On our press the cylinder's rod comes out at the top, and an adjustable stop on it must end the downstroke at a set depth. It takes the full 8 kN at every stroke.

Heights are from the cylinder's top boss, with the rod fully down. The rod is 32 mm thick up to 2 mm, then threaded M27 x 2 up to 121 mm. A plastic buffer ring, 9 mm thick, 52 mm outside and 33 mm inside, lies on the boss; keep the pressure on it below 15 MPa. Above the stop goes a lock nut 14 mm high, and a cap covers the rod from 97 mm upwards.

The full stroke is 80 mm, and the user must be able to shorten it to 35 mm. He sets the stop from outside with a simple tool, and it may not creep. Yearly need: 200.

The user needs 45 mm of adjustment, but the thread begins only 2 mm above the boss. A sleeve threaded all the way down would run onto the rod's shoulder after 7 mm. I therefore counterbore the lower 40 mm to 33 mm, so that the sleeve slips over the 32 mm rod. That gives 47 mm of range and a shortest stroke of 33 mm.

The upper 27 mm is threaded M27 x 2, one diameter of engagement. At 67 mm long, with buffer and nut, the stack ends at 90 mm, under the cap.

The outside is 52 mm, like the buffer. After the 1.5 mm chamfer the landing face is 49 mm over 33 mm, or 1,030 mm², so 8 kN presses with 7.8 MPa.

It is turned from free-cutting steel and blackened. A 6 mm hole, 5 mm deep, takes a hook spanner, which holds the sleeve while the nut is jammed against it.

The model, in FreeCAD:

```python
"""Stop sleeve. z = 0 is its lower end, which lands on the buffer, 9 mm above the cylinder's boss."""

import FreeCAD as App
import Part
from FreeCAD import Vector

ROD_D = 32
ROD_M = 27
SLEEVE_D = 52
SLEEVE_H = 67
SLEEVE_THREAD = 27
SPANNER_D, SPANNER_DEPTH = 6, 5  # a hook spanner on each jams stop sleeve and nut

sleeve = Part.makeCylinder(SLEEVE_D / 2, SLEEVE_H)
rims = [e for e in sleeve.Edges if isinstance(e.Curve, Part.Circle)]
sleeve = sleeve.makeChamfer(1.5, rims)

bore = Part.makeCylinder(ROD_M / 2, SLEEVE_H)
clearance = Part.makeCylinder((ROD_D + 1) / 2, SLEEVE_H - SLEEVE_THREAD)
spanner = Part.makeCylinder(
    SPANNER_D / 2,
    SPANNER_DEPTH + 1,  # runs 1 mm out of the sleeve
    Vector(0, SLEEVE_D / 2 - SPANNER_DEPTH, SLEEVE_H - SLEEVE_THREAD / 2),
    Vector(0, 1, 0),
)

result = sleeve.cut(bore).cut(clearance).cut(spanner)
Part.show(result)
```
